- Two of these guide an upright steel shaft endwise in an aluminium housing, one below the housing's top wall and one above it.
- Shaft at both places: at most 20.5 mm, nickel-plated.
- Lower place: between the shaft's 28 mm collar and a flat seat in a 30 mm round pocket, 1.5 mm apart.
- Upper place: between the wall's outer face and a steel shim, 28 mm across. The stack's height is set afterwards with shims.
- Load: air pushes the shaft down with up to 616 N at 10 bar, onto the upper one. Quarter turns, 400,000 between services.
- Up to 60 °C around it; rain can reach the upper one.
- 10,000 a year.

Bare steel would wear through the housing's anodised face, so a plastic has to slide between them. Acetal does this with little or no grease and hardly swells in the wet.

The load is small: 616 N on (28² - 21²) x π/4 = 269 mm² is 2.3 MPa.

One size serves both places. The bore is 21 mm, free on the 20.5 mm shaft. The outside is 28 mm, as wide as collar and shim, and clears the 30 mm pocket. The thickness is 1.5 mm, set by the lower gap.

It is a flat, even ring without a front or back, so it can't be fitted wrongly. At 10,000 a year it pays to mould it to size, and a wall this thin and even stays flat as it cools.

The model, in OpenSCAD:

```openscad
// Thrust washer.

$fn = 96;

UPPER_D = 21;
THRUST_D = 28;
THRUST_T = 1.5;

eps = 0.01;

bore = UPPER_D;
outside = THRUST_D;
height = THRUST_T;

difference() {
    cylinder(d = outside, h = height);
    translate([0, 0, -eps])
        cylinder(d = bore, h = height + 2 * eps);
}
```
